Along the left side of a small milling machine's electrics bay, one rail joins floor and deck, lets four cables out and holds the emergency stop; the maker builds 100 machines a year. Floor and deck are 35 mm apart, and the end plates 425 mm. Measured from the rail's middle, y to the rear, M3 screws come through both sheets, in countersinks left free of paint, at y 0, ±102 and ±204, 6 mm in from the outer face, and reach 7 mm. Cable glands with M12 x 1.5 threads 8 mm long sit at mid-height at y 21.5, 43.5, 65.5 and 87.5. The stop button, at mid-height at y -186.5, has a 16 mm barrel for a 16.2 mm hole in a panel of at most 4.5 mm, a 20 mm ring nut behind, and a 1.7 mm peg 10 mm above its centre. Units inside the bay begin 29 mm from the outer face.

Two needs pull apart: the edges must take M3 screws, while the button accepts only a thin panel. I use 12 x 35 mm flat bar of 6061-T6, 424.6 mm long. A full 425 mm would leave no clearance between the end plates, and paint adds to the length, so the rail could force them apart. The 0.2 mm of room at each end takes the paint. An M3 thread in the middle of its edge has 4.5 mm of metal on each side, and the glands' 8 mm threads fit wholly within the thickness.

At the button, a 24 mm pocket, 8 mm deep from inside, leaves a 4 mm wall. The 20 mm ring nut has 2 mm of room all round for its wrench, and 5.5 mm of bar remains above and below the pocket. A 1.8 mm hole takes the peg, so the button can't turn when it is twisted to release.

All holes are drilled, bored and tapped on the mill, from the faces and the two edges. The rail is painted black with its threads masked, so that the screws also connect it electrically to floor and deck.

CAD program (CadQuery, mm):

```python
"""Gland rail.

The constants give places in the machine: x from its middle, y from its front, z from the bench.
The finished rail has x and y from its own middle and z from its underside; its outer face is at x = -6.
"""

import cadquery as cq

PLATE, SHEET = 16, 3
TABLE_L = 457
RAIL_W, RAIL_H = 12, 35
SPAN = TABLE_L - 2 * PLATE
RAIL_SCREW_YS = [TABLE_L / 2 + 102 * k for k in range(-2, 3)]
GLAND_YS = (250, 272, 294, 316)  # cable entries in the left rail
STOP_Y = 42
STOP_THREAD = 16
STOP_WALL = 4
STOP_ROOM = 24
STOP_PEG = 1.7
STOP_PEG_AT = 10
DRILL_POINT = 0.3
PITCH = {3: 0.5, 4: 0.7, 5: 0.8, 6: 1}
SCREW_SIZE, SCREW_LENGTH = 3, 10


def tapped(size, reach):
    """A blind thread for a screw that goes in by reach."""
    thread, core = reach + 2 * PITCH[size], size - PITCH[size]
    drilled = thread + 2 * PITCH[size]
    return (
        cq.Workplane("XZ")
        .polyline([
            (0, 0),
            (size / 2, 0),
            (size / 2, thread),
            (core / 2, thread),
            (core / 2, drilled),
            (0, drilled + DRILL_POINT * core),
        ])
        .close()
        .revolve(360, (0, 0), (0, 1))
    )


# 0.2 of room at each end plate, for the paint
rail = cq.Workplane("XY").box(RAIL_W, SPAN - 0.4, RAIL_H, centered=(True, True, False))

# floor and deck screws
threads = tapped(SCREW_SIZE, SCREW_LENGTH - SHEET).mirror("XY", (0, 0, RAIL_H / 2), union=True)
for y in RAIL_SCREW_YS:
    rail = rail.cut(threads.translate((0, y - TABLE_L / 2, 0)))

outer = cq.Workplane("YZ", origin=(-RAIL_W / 2, 0, RAIL_H / 2))
inner = cq.Workplane("YZ", origin=(RAIL_W / 2, 0, RAIL_H / 2))
stop_y = STOP_Y - TABLE_L / 2

# M12 x 1.5
rail = (
    rail.copyWorkplane(outer)
    .pushPoints([(y - TABLE_L / 2, 0) for y in GLAND_YS])
    .circle(12 / 2)
    .cutBlind(RAIL_W)
)

# the stop button's 16.2 panel hole, with room for its nut
rail = (
    rail.copyWorkplane(outer)
    .pushPoints([(stop_y, 0)])
    .circle((STOP_THREAD + 0.2) / 2)
    .cutBlind(RAIL_W)
)
rail = (
    rail.copyWorkplane(inner)
    .pushPoints([(stop_y, 0)])
    .circle(STOP_ROOM / 2)
    .cutBlind(-(RAIL_W - STOP_WALL))
)

# its peg keeps it from turning
rail = (
    rail.copyWorkplane(outer)
    .pushPoints([(stop_y, STOP_PEG_AT)])
    .circle((STOP_PEG + 0.1) / 2)
    .cutBlind(STOP_WALL)
)

result = rail
```
